The rotor shaft of a 3,000 rpm servo motor carries, from front to rear, these neighbours. Distances in mm run from the front end.

- Pinion, bore 19, key 6 × 6 × 14: 0 to 18.
- Oil seal for a 25 shaft: 26 to 33.
- Bearing 6205, bore 25: 41.5 to 56.5, fitted from the front, with a retaining ring ahead of it.
- Two rotor cores, bore 28 H7, without keyways: 109 to 169, fitted from the rear.
- Bearing 6204, bore 20: 192 to 206.
- Gap shim, bore 20: 206 to 207.5. It is picked from 1.2 to 1.8 thick to set the brake's air gap, and drawn at 1.5.
- Brake hub, bore 15, key 5 × 5 × 25: 207.5 to 244.5, then a shim and a retaining ring.
- Encoder hub, bore 10, from 248, drawn on by a central M4 screw.

Peak torque is 17 N m, and the pinion's teeth push sideways with about 700 N. The front runs in oil. Needed: 3,000 a year.

Everything must slide on from its own end, so the shaft is thickest in the middle and steps down both ways. A 32 mm collar stops the front bearing on one side and the cores on the other. Rearward follow 28, 26, 20, 15 and 10 mm.

The cores have no key, so their seat is 28.05 mm and carries the motor's torque by friction alone. Pinion and brake are keyed.

The 6205 has to cross the seal's track on its way in. The track is therefore 24.95 mm against 25.01 mm at the bearing seat, and is not scored.

The material is tempered 42CrMo4 bar: turned, two keyways milled, the seal track hardened against the lip, and the seats ground between centres. Reliefs 0.3 mm deep free the grinding wheel at the shoulders. The rear end has an M4 thread, 10 mm deep, for the encoder's screw.

The model, in CadQuery:

```python
"""Motor shaft, along Z from its front end at z = 0.

Names that end in _AT are distances behind the output face of the gearbox that the motor drives, which lies 91 mm ahead of that end.
"""

import cadquery as cq
from math import hypot, radians, tan

LEAD_IN = 0.6
PRESS = 0.035
CORE_PRESS = 0.05
JOURNAL_PRESS = 0.01
KEY_PRESS = 0.02
SLIP = 0.03
RING_PLAY, STACK_PLAY = 0.1, 0.15  # a retaining ring in its groove, and behind the pressed pieces that it backs up
RELIEF_WIDTH, RELIEF_DEPTH = 2, 0.3  # grinding relief at a shoulder
PITCH = {3: 0.5, 4: 0.7, 5: 0.8, 8: 1.25, 10: 1.5, 16: 1.5}
BEARINGS = {6207: (35, 72, 17), 6205: (25, 52, 15), 6204: (20, 47, 14), 6203: (17, 40, 12)}  # bore, outside, width
JOURNAL = {number: size[0] + JOURNAL_PRESS for number, size in BEARINGS.items()}
SHAFT_RINGS = {25: (23.9, 1.2, 3), 16: (15.2, 1, 2.2), 15: (14.3, 1, 2.2)}  # DIN 471: groove, thickness, width
GEAR_KEY = (6, 6, 14, 3.5)
BRAKE_KEY = (5, 5, 25, 3)
CENTRE = 5  # mouth of the centres that the shafts are ground between
MOTOR_PINION = (1.75, 29, 18, -1, 40)
FIRST_MESH_AT = 100
GEAR_BORE = 19
STUB_TAPPED = (10, 12)  # depth of thread and of hole
NOSE_FLOOR_AT = 130
WAVE_SPRING = (44.2, 51.4, 2.5)
STACK_AT = 200
LAMINATIONS = 120
LAMINATION = 0.5
STACK = LAMINATIONS * LAMINATION
CORE_BORE = 28
BRAKE_BORE = 15
ENCODER_BORE = 10
FIRST_KEY_AT = FIRST_MESH_AT - 0.5
PINION_AT = FIRST_MESH_AT - MOTOR_PINION[2] / 2
FRONT_BEARING_AT = NOSE_FLOOR_AT + WAVE_SPRING[2]
REAR_BEARING_AT = 283
FRONT_COLLAR_AT = FRONT_BEARING_AT + BEARINGS[6205][2]
GAP_SHIM_AT = REAR_BEARING_AT + BEARINGS[6204][2]
MOTOR_RING_AT = FRONT_BEARING_AT - STACK_PLAY - SHAFT_RINGS[25][1]
BRAKE_SHOULDER_AT = GAP_SHIM_AT + 1
BRAKE_RING_AT = 336
STUB_AT = 339
STUB_LENGTH = 18
BRAKE_KEY_AT = (BRAKE_SHOULDER_AT + BRAKE_RING_AT) / 2
ROTOR_COLLAR, REAR_COLLAR = 32, 26
SEAL_TRACK, BRAKE_SEAT = 24.95, 14.99  # 25 h11, so that the bearing passes without scoring it; 15 g6


def measured_from(origin, corners):
    """Corners (diameter, distance behind the gearbox's output face, chamfer) in the frame of a piece that starts at origin."""
    return [(d, at - origin, *edge) for d, at, *edge in corners]


MOTOR_SHAFT = measured_from(PINION_AT, [
    (0, PINION_AT), (GEAR_BORE + PRESS, PINION_AT, LEAD_IN), (GEAR_BORE + PRESS, PINION_AT + MOTOR_PINION[2]), (SEAL_TRACK, PINION_AT + MOTOR_PINION[2], 1),
    (SEAL_TRACK, MOTOR_RING_AT + 0.2), (JOURNAL[6205], MOTOR_RING_AT + 0.2), (JOURNAL[6205], FRONT_COLLAR_AT),
    (ROTOR_COLLAR, FRONT_COLLAR_AT, 0.3), (ROTOR_COLLAR, STACK_AT, 0.3), (CORE_BORE + CORE_PRESS, STACK_AT), (CORE_BORE + CORE_PRESS, STACK_AT + STACK + 2, LEAD_IN),
    (REAR_COLLAR, STACK_AT + STACK + 2), (REAR_COLLAR, REAR_BEARING_AT, 0.3), (JOURNAL[6204], REAR_BEARING_AT), (JOURNAL[6204], BRAKE_SHOULDER_AT, 0.4),
    (BRAKE_SEAT, BRAKE_SHOULDER_AT), (BRAKE_SEAT, STUB_AT, 0.3), (ENCODER_BORE - SLIP, STUB_AT), (ENCODER_BORE - SLIP, STUB_AT + STUB_LENGTH, LEAD_IN), (0, STUB_AT + STUB_LENGTH)])
MOTOR_GROOVES = measured_from(PINION_AT, [
    (GEAR_BORE - 2 * RELIEF_DEPTH, PINION_AT + MOTOR_PINION[2] - RELIEF_WIDTH, RELIEF_WIDTH),
    (SHAFT_RINGS[25][0], MOTOR_RING_AT, SHAFT_RINGS[25][1] + RING_PLAY), (25 - 2 * RELIEF_DEPTH, FRONT_COLLAR_AT - RELIEF_WIDTH, RELIEF_WIDTH),
    (CORE_BORE - 2 * RELIEF_DEPTH, STACK_AT, RELIEF_WIDTH), (20 - 2 * RELIEF_DEPTH, REAR_BEARING_AT, RELIEF_WIDTH), (BRAKE_BORE - 2 * RELIEF_DEPTH, BRAKE_SHOULDER_AT, RELIEF_WIDTH),
    (SHAFT_RINGS[15][0], BRAKE_RING_AT - RING_PLAY, SHAFT_RINGS[15][1] + RING_PLAY), (ENCODER_BORE - 2 * RELIEF_DEPTH, STUB_AT, RELIEF_WIDTH)])
MOTOR_KEYWAYS = [(GEAR_KEY, GEAR_BORE, FIRST_KEY_AT - PINION_AT), (BRAKE_KEY, BRAKE_BORE, BRAKE_KEY_AT - PINION_AT)]


def chamfered(corners):
    """An outline of corners (diameter, z, chamfer) as points (diameter, z), with its chamfers cut."""
    points = []
    for k, (d, z, *edge) in enumerate(corners):
        for other in (corners[k - 1], corners[(k + 1) % len(corners)]) if edge else ():
            share = edge[0] / hypot((other[0] - d) / 2, other[1] - z)
            points.append((d + (other[0] - d) * share, z + (other[1] - z) * share))
        if not edge:
            points.append((d, z))
    return points


def half_section(corners):
    return cq.Workplane("XZ").polyline([(d / 2, z) for d, z in chamfered(corners)]).close()


def band(inner, outer, z, width):
    """The half section of a plain ring."""
    return half_section([(inner, z), (outer, z), (outer, z + width), (inner, z + width)])


def tapped_hole(d, depths):
    """A blind tapped hole from z = 0 downward, with the drill's point."""
    thread, hole = depths
    core = round(d - PITCH[d] + 0.01, 1)
    return half_section([(0, 0), (d, 0), (d, -thread), (core, -thread), (core, -hole), (0, -hole - core / 2 * tan(radians(20)))]).revolve(360, (0, 0, 0), (0, 1, 0))


def key_seat(key, d, z):
    """The floor of a keyway on +X, with its x along the shaft."""
    return cq.Plane(origin=(d / 2 - key[3], 0, z), xDir=(0, 0, 1), normal=(1, 0, 0))


def stepped_shaft(outline, grooves, keyways):
    shaft = half_section(outline).revolve(360, (0, 0, 0), (0, 1, 0))
    for d, z, width in grooves:
        shaft = shaft.cut(band(d, d + 4, z, width).revolve(360, (0, 0, 0), (0, 1, 0)))
    for key, d, z in keyways:
        shaft = shaft.cut(cq.Workplane(key_seat(key, d, z)).slot2D(key[2], key[0] - KEY_PRESS).extrude(key[1]))
    return shaft


def centre_hole(mouth, z, way):
    """The half section of a 60 degree centre in a shaft's end."""
    return half_section([(0, z), (mouth, z), (0, z + way * mouth / 2 / tan(radians(30)))])


result = (
    stepped_shaft(MOTOR_SHAFT, MOTOR_GROOVES, MOTOR_KEYWAYS)
    .cut(tapped_hole(4, STUB_TAPPED).translate((0, 0, MOTOR_SHAFT[-1][1])))  # for the encoder's screw
    .cut(centre_hole(CENTRE, 0, 1).revolve(360, (0, 0, 0), (0, 1, 0)))
    .cut(centre_hole(CENTRE, MOTOR_SHAFT[-1][1], -1).revolve(360, (0, 0, 0), (0, 1, 0)))
)
```
